One body holds two process gas valves: the first shuts the gas off, the second admits purge nitrogen, with no dead leg between. Positions are from the base's middle, x along the line.

- Ports below, with 7.4 x 0.6 mm seal recesses: process gas at x = -15.25, nitrogen at 15.25, outlet at 23. A drilling beneath x = -7.5 must be capped.
- M4 x 25 screws, heads 7 x 4 mm: (±26.15, ±10.9) and (1.5, ±9.5). They must unscrew with the actuators fitted.
- Valves at x = ±15.25: seat 6.56 x 3.5 mm, level with the ledge of 18.9 mm diaphragms that flex over 16 mm; M20 x 1 bonnet. Actuators, 26 mm wide, start 13.7 mm above the ledge, over a 23.4 mm neck.
- Under the nitrogen seat: check poppet with 5.1 mm guide and 4 mm O-ring, 5.72 x 1.5 mm stop.
- Oxygen, CF4, nitrogen; vacuum to 10 bar.
- 1,200 a year.

To avoid a dead leg, the process gas itself must sweep the purge seat. Two slanted 3 mm holes leave the chamber floors and meet as a V between the valves. Gas from the first seat therefore flows round the second and on to the outlet. Both holes are drilled through the open chambers.

The body is milled from 316L bar, 59 x 28.5 x 25 mm, and electropolished. It is drawn with the chamber floors already staked over the seats, to 5.9 mm. It must be milled with open 6.5 mm recesses (staked = False), and staked once the seats are in. The port recess at x = -7.5 is blind, so its seal caps the drilling below.

Screw heads sit at 20 mm, which leaves about 4.9 mm of thread engaged. The actuators overhang the corner screws from 29.7 mm, so a 4 mm head can rise 5.7 mm and comes free. On the 25 mm top it could rise only 0.7 mm. The corner pockets' 3.5 mm radius leaves 1 mm of wall outside the M20 thread.

Under the purge seat, a 5.2 mm pocket ends in a cone for the check valve's O-ring.

CAD program (CadQuery, mm):

```python
"""Twin body. The first seat shuts the process gas off. The gas leaves round the second, which admits purge gas from a check valve."""

from math import radians, tan
import cadquery as cq

PITCH = 30.5
BASE = 28.5
BOLT = 10.9
PORT = 7.75
BORE = 4.6
SEAL_D = 7.4
SEAL_DEEP = 0.6
CLEAR_M4 = 4.5
POINT = tan(radians(31))  # a drill's point, per mm of radius
PILOT, VEE_D = 2, 3  # depth of the port bores under the valves, and diameter of the slanted passages
CENTRE = PITCH / 2  # from the base's middle to a valve's axis, then (NEAR) to the drilling that is capped
NEAR = CENTRE - PORT
PURGE_BOLT = (1.5, 9.5)
TWIN_H, TWIN_SEAT, NOTCH, NOTCH_R, SEAM, SINK_D, LINK_Z = 25, 20, 7.5, 3.5, 0.3, 7.5, 4
THREAD = 20
THREAD_DEEP = 6
MINOR = 19
LEDGE, FLOOR, CHAMBER_D = -9, -10.5, 16
SEAT_D = 6.5
SEAT_H = 3.5
THROAT = 4.4
LIP_D, LIP_H, STAKE_DEEP = 5.9, 0.5, 0.22  # a ring punch stakes the floor over the seat
OUTLET_D, OUTLET_X, OUTLET_END, OUTLET_PILOT = 3.5, 5.9, 2.8, 4.5
POCKET_D = 5.2
CHECK_PORT = 3
CHECK_SEAT_Z = 3.75
STOP_D = 5.8
STOP_T = 1.5
STOP_Z = TWIN_H + LEDGE - SEAT_H - STOP_T
CORNERS = [(u, v) for u in (-1, 1) for v in (-1, 1)]
TWIN = dict(ports=(-CENTRE, -NEAR, CENTRE, CENTRE + PORT),
            screws=[(u * (CENTRE + BOLT), v * BOLT) for u, v in CORNERS] + [(PURGE_BOLT[0], v * PURGE_BOLT[1]) for v in (-1, 1)])


def drilled(at, along, d, depth):
    """A hole with a drill's point, along a direction in the XZ plane."""
    along = cq.Vector(along)
    across = cq.Vector(0, 1, 0)
    return (
        cq.Workplane(cq.Plane(origin=at, xDir=along.cross(across), normal=across))
        .polyline([(0, 0), (d / 2, 0), (d / 2, depth), (0, depth + d / 2 * POINT)])
        .close()
        .revolve(360, (0, 0), (0, 1))
    )


def slant(start, end):
    """A slanted hole between two points (x, z): at, along, d, depth."""
    way = cq.Vector(end[0] - start[0], 0, end[1] - start[1])
    return (start[0], 0, start[1]), way.normalized().toTuple(), VEE_D, way.Length + 0.3


def vee(xs, z, low):
    """Two slanted holes that start at height z and meet halfway between their starts, at height low."""
    return [slant((x, z), (sum(xs) / 2, low)) for x in xs]


def outlet_hole(x, top):
    """From the floor of a chamber down to the side port."""
    return (x + OUTLET_X, 0, top), (0, 0, -1), OUTLET_D, top - OUTLET_END


def base_holes(ports, screws):
    """Screw holes and seal recesses of a component."""
    holes = cq.Workplane("XY").pushPoints(screws).circle(CLEAR_M4 / 2).extrude(TWIN_H)
    recesses = cq.Workplane("XY").pushPoints([(x, 0) for x in ports]).circle(SEAL_D / 2).extrude(SEAL_DEEP)
    return holes, recesses


def chamber(x, staked):
    w = SEAT_D - LIP_D
    lip = [(SEAT_D + 2 * w, FLOOR), (SEAT_D + w, FLOOR - STAKE_DEEP), (SEAT_D, FLOOR), (LIP_D, FLOOR), (SEAT_D, FLOOR - LIP_H)]
    points = [(0, 0), (THREAD, 0), (THREAD, -THREAD_DEEP), (MINOR, -THREAD_DEEP), (MINOR, LEDGE), (CHAMBER_D, LEDGE),
              (CHAMBER_D, FLOOR), *(lip if staked else [(SEAT_D, FLOOR)]), (SEAT_D, LEDGE - SEAT_H), (0, LEDGE - SEAT_H)]
    return (
        cq.Workplane("XZ", origin=(x, 0, TWIN_H))
        .polyline([(d / 2, z) for d, z in points])
        .close()
        .revolve(360, (0, 0), (0, 1))
    )


def twin_passages():
    link = CENTRE - OUTLET_X
    return [*vee((-link, link), TWIN_H + FLOOR, LINK_Z), outlet_hole(CENTRE, TWIN_H + FLOOR)]


staked = True

body = cq.Workplane("XY").rect(PITCH + BASE, BASE).extrude(TWIN_H)
body = body.cut(
    cq.Workplane("XY").pushPoints([(0, -BASE / 2), (0, BASE / 2)]).polygon(4, 2 * SEAM).extrude(TWIN_H)
)

notch = (
    cq.Workplane("XY", origin=(0, 0, TWIN_SEAT))
    .rect(2 * NOTCH, 2 * NOTCH)
    .extrude(TWIN_H)
    .edges("|Z")
    .fillet(NOTCH_R)
)
for u, v in CORNERS:
    body = body.cut(notch.translate((u * (PITCH + BASE) / 2, v * BASE / 2, 0)))

for holes in base_holes(**TWIN):
    body = body.cut(holes)
body = body.cut(
    cq.Workplane("XY", origin=(0, 0, TWIN_SEAT)).pushPoints(TWIN["screws"][4:]).circle(SINK_D / 2).extrude(TWIN_H)
)

body = body.cut(drilled((CENTRE + PORT, 0, 0), (0, 0, 1), BORE, OUTLET_PILOT))
for x, throat in ((-CENTRE, THROAT), (CENTRE, CHECK_PORT)):
    body = body.cut(chamber(x, staked))
    body = body.cut(drilled((x, 0, 0), (0, 0, 1), BORE, PILOT))
    body = body.cut(drilled((x, 0, 0), (0, 0, 1), throat, TWIN_H))
body = body.cut(drilled((CENTRE, 0, TWIN_H), (0, 0, -1), POCKET_D, TWIN_H - CHECK_SEAT_Z))
body = body.cut(drilled((CENTRE, 0, STOP_Z), (0, 0, 1), STOP_D, TWIN_H))
for start, way, d, depth in twin_passages():
    body = body.cut(drilled(cq.Vector(start) - cq.Vector(way) * d, way, d, depth + d))

result = body
```
